A robot's wrist is an aluminium casting, bolted to the output of its reducer by a ring of screws that carry the whole load. Their heads would sink into the aluminium. This part lies under them.

- Twelve M12 screws of grade 10.9, evenly spaced on a 108 mm circle, each tightened to 50 kN. Heads are 18 mm across.
- They pass through 13.5 mm holes in the casting, 24 mm thick there.
- The casting has a flat machined face, 134 mm across, at the bottom of a round hollow 144 mm across.
- The aluminium may be pressed with 90 MPa at most.
- The screws are 45 mm long and need at least 14 mm of thread beyond the casting.
- Damp surroundings.
- 1,000 a year.

An 18 mm head over a 13.5 mm hole bears on only 111 mm², so 50 kN press with 450 MPa, five times what the casting takes. Single washers large enough would touch each other: the screws are 28 mm apart. One common ring also uses the room between them.

Twelve screws make 600 kN, which needs 6,670 mm². A ring from 76 to 132 mm across, less its twelve 13.5 mm holes, has 7,430 mm² and gives about 81 MPa if all of it presses evenly. A bore of 82 mm would leave 6,686 mm² and 90 MPa, right at the limit. The outside stays within the machined face.

It also has to be thick enough to spread the force. At 5 mm the pressure would widen from 18 to about 28 mm, just as far as the next screw's share. But a 28 mm circle less its hole has only 473 mm², so 50 kN would press with at least 106 MPa and miss the limit by 18% or more. So the ring is 10 mm thick: the pressure widens to about 38 mm and takes in nearly all of the 7,430 mm².

Screws 45 mm long would keep only 11 mm of thread through it, 3 mm too little. They allow a ring of 7 mm at most, where each screw presses on about 554 mm² and gives 90 MPa, with nothing in hand. I therefore ask the wrist's designer for screws 50 mm long, which keep 16 mm of thread; this ring must not be fitted with the shorter ones. C45 bears the 450 MPa under the heads with more in hand than soft steel. The ring is flat, so I cut it by laser, tumble its edges and zinc it against the damp.

The part in CadQuery (millimetres):

```python
"""Pressure ring."""

import cadquery as cq

CLEAR = {12: 13.5}
size, count, across = 12, 12, 108
PRESSURE_RING = (76, 132, 10)  # spreads the heads of the A5 carrier screws on the aluminium; so thick, it needs screws 50 long

inside, outside, thickness = PRESSURE_RING

result = (
    cq.Workplane("XY")
    .circle(outside / 2)
    .circle(inside / 2)
    .extrude(thickness)
    .faces(">Z")
    .workplane(origin=(0, 0, thickness))
    .polarArray(across / 2, 180 / count, 360, count)
    .hole(CLEAR[size])
)
```
